A motor beside a hollow reducer drives the reducer's input sleeve through one pair of spur gears. This is the larger gear, in the arm of a robot.

- Pinion: module 1.5, 24 teeth, 20 degree pressure angle, teeth 18 mm wide and thinned by 0.06 mm. It begins 1 mm ahead of the sleeve's shoulder and runs back past it.
- Centre distance: 67.5 mm.
- Sleeve: a 42 mm spigot, 4 mm long, on a 58 mm shoulder with six M4 threads on a 50 mm circle. A cable tube passes through it.
- Space: a round chamber of 63 mm radius at its narrow end, whose wall is 23 mm behind the shoulder. Screw heads need 4 mm of that.
- Torque on the gear: 7 N m rated, 15.3 N m peak, reversing, at up to 2080 rpm in grease.
- 300 a year.

Pinion and centre distance fix the tooth count: 2 × 67.5 / 1.5 − 24 = 66. The tip diameter is 102 mm, well inside the chamber.

The peak tooth force is 15.3 / 0.0495 = 310 N. On a face 16 mm wide that presses the flanks to roughly 410 MPa before load factors, which 42CrMo4 at 300 HB carries. I buy the bar quenched and tempered and cut the teeth last, by rough and finish hobbing. With no heat treatment afterwards, nothing distorts them.

The 16 mm face lies within the pinion's 18, with 1 mm over at each end, and leaves 3 mm behind the screw heads. The blank is a plain disc, because at this width a thinner web would save little. Its ground 42 mm bore centres it on the spigot, and six screws clamp it. Each tooth is thinned by 0.06 mm, so the pair has 0.12 mm of play.

CAD program (CadQuery, mm):

```python
"""J4 gear."""

import math
import cadquery as cq

LEAD = 0.5  # chamfer of turned edges
MODULE, WHEEL, WIDTH, PILOT, PCD = 1.5, 66, 16, 42, 50
BACKLASH = 0.06
CLEARANCE = {4: 4.5}
SCREW = 4


def polar(r, angle):
    return r * math.cos(math.radians(angle)), r * math.sin(math.radians(angle))


def gap_flank(module, count, backlash):
    """Half of a tooth gap, from its root outward, as (radius, degrees from its middle)."""
    pitch, alpha = module * count / 2, math.radians(20)
    base, root, tip = pitch * math.cos(alpha), pitch - 1.25 * module, pitch + 1.2 * module

    def half(r):
        roll = math.acos(min(base / r, 1))
        return math.degrees((math.pi * module / 2 + backlash) / (2 * pitch) + math.tan(roll) - roll - math.tan(alpha) + alpha)

    low = max(base, root + 0.3 * module)
    return [(r, half(r)) for r in (root, low, (2 * low + tip) / 3, tip)]


def tooth_gaps(module, count, width):
    """The gaps between involute teeth; the first tooth points along +x."""
    flank = gap_flank(module, count, BACKLASH)
    left, right = ([polar(r, s * a) for r, a in flank] for s in (1, -1))
    gap = (
        cq.Workplane("XY")
        .moveTo(*left[1])
        .lineTo(*left[0])
        .lineTo(*right[0])
        .lineTo(*right[1])
        .threePointArc(right[2], right[3])
        .lineTo(*left[3])
        .threePointArc(left[2], left[1])
        .close()
        .extrude(width)
        .val()
    )
    return (
        cq.Workplane("XY")
        .polarArray(0, 180 / count, 360, count)
        .eachpoint(lambda loc: gap.moved(loc))
    )


gear = (
    cq.Workplane("XY")
    .circle(MODULE * (WHEEL + 2) / 2)
    .circle(PILOT / 2)
    .extrude(WIDTH)
    .edges("%CIRCLE")
    .chamfer(LEAD)
    .cut(tooth_gaps(MODULE, WHEEL, WIDTH))
    .faces(">Z")
    .workplane(origin=(0, 0, WIDTH))
    .polarArray(PCD / 2, 0, 360, 6)
    .hole(CLEARANCE[SCREW])
)

result = gear
```
